This rod carries the piston of a scooter's rear damper through a guide bush and lip seal, both for a 12 mm shaft, over a 51 mm stroke; 30,000 are needed a year. Measured from the shoulder that backs the piston pack, the pack (8 mm bores, thin shims among them) reaches 25.5 mm one way and is held by a 9.2 mm high M8x1 nut, while the other way a 6 mm M12x1.25 lock nut starts at 106.5 mm and a coupling with the same thread starts at 112.5 mm, tapped 19.5 mm deep, with a 10.75 mm hole whose floor at 134.5 mm must stop the rod. Rebound pulls with up to 3,400 N, the seal is pushed on from the piston end, and the exposed length meets grit and salt spray.

Grit and a sliding seal call for a hard, smooth surface, while the threads need toughness. C45 steel gives both: the running length is induction hardened, ground to 11.95 mm and hard chromed up to 12 mm, and the threads are left soft.

The M8x1 stud is the weakest section. Its stress area is about 39 mm², so 3,400 N gives 87 MPa before tightening. The stud is 36 mm long, which carries it through pack and nut. Its first 23.5 mm is a plain 7.96 mm shank, so the shims centre on a smooth surface and not on thread crests.

At the shoulder a 2 mm ramp rises from 10.9 mm to full size and opens the seal's lip gently. At the far end a 10.4 mm nose, 7 mm long, passes the end of the coupling's thread and lands on the floor of its hole. That fixes the rod's position before the lock nut is tightened.

The part in CadQuery (millimetres):

```python
"""Rod. z = 0 is the piston's shoulder, with the ramp over which the seals go on. Both threads run out, with no relief."""

import cadquery as cq

RAMP = 2  # that leads a seal onto the rod
FINE_D = 8
STUD_D = FINE_D - 0.04  # in the piston's reamed bore
GUIDE_X = 136
ROD = 12
CUSHION_L = 4
ROD_D = ROD - 0.05  # before chrome
STUD_L, STUD_THREAD_L, RAMP_D, END_PITCH, ROD_NOSE = 36, 11.5, 10.9, 1.25, (10.4, 7)
NUT_X = 238.5
NUT_H = 6
ROD_HOLE = 22
SHOULDER_X = GUIDE_X - CUSHION_L
EXTENSION_X = NUT_X + NUT_H
ROD_L, ROD_END = NUT_X - END_PITCH - SHOULDER_X, EXTENSION_X + ROD_HOLE - SHOULDER_X

run_out, nose = STUD_THREAD_L - STUD_L, ROD_END - ROD_NOSE[1]

# (diameter, z), from the stud's end to the rod's nose
profile = [
    (0, -STUD_L),
    (FINE_D, -STUD_L),
    (FINE_D, run_out),
    (STUD_D, run_out + 1),
    (STUD_D, 0),
    (RAMP_D, 0),
    (ROD_D, RAMP),
    (ROD_D, ROD_L),
    (ROD, ROD_L),
    (ROD, nose - 0.8),
    (ROD_NOSE[0], nose),
    (ROD_NOSE[0], ROD_END),
    (0, ROD_END),
]

result = (
    cq.Workplane("XZ")
    .polyline([(d / 2, z) for d, z in profile])
    .close()
    .revolve(360, (0, 0), (0, 1))
    .faces("<Z or >Z")
    .edges()
    .chamfer(0.8)
)
```
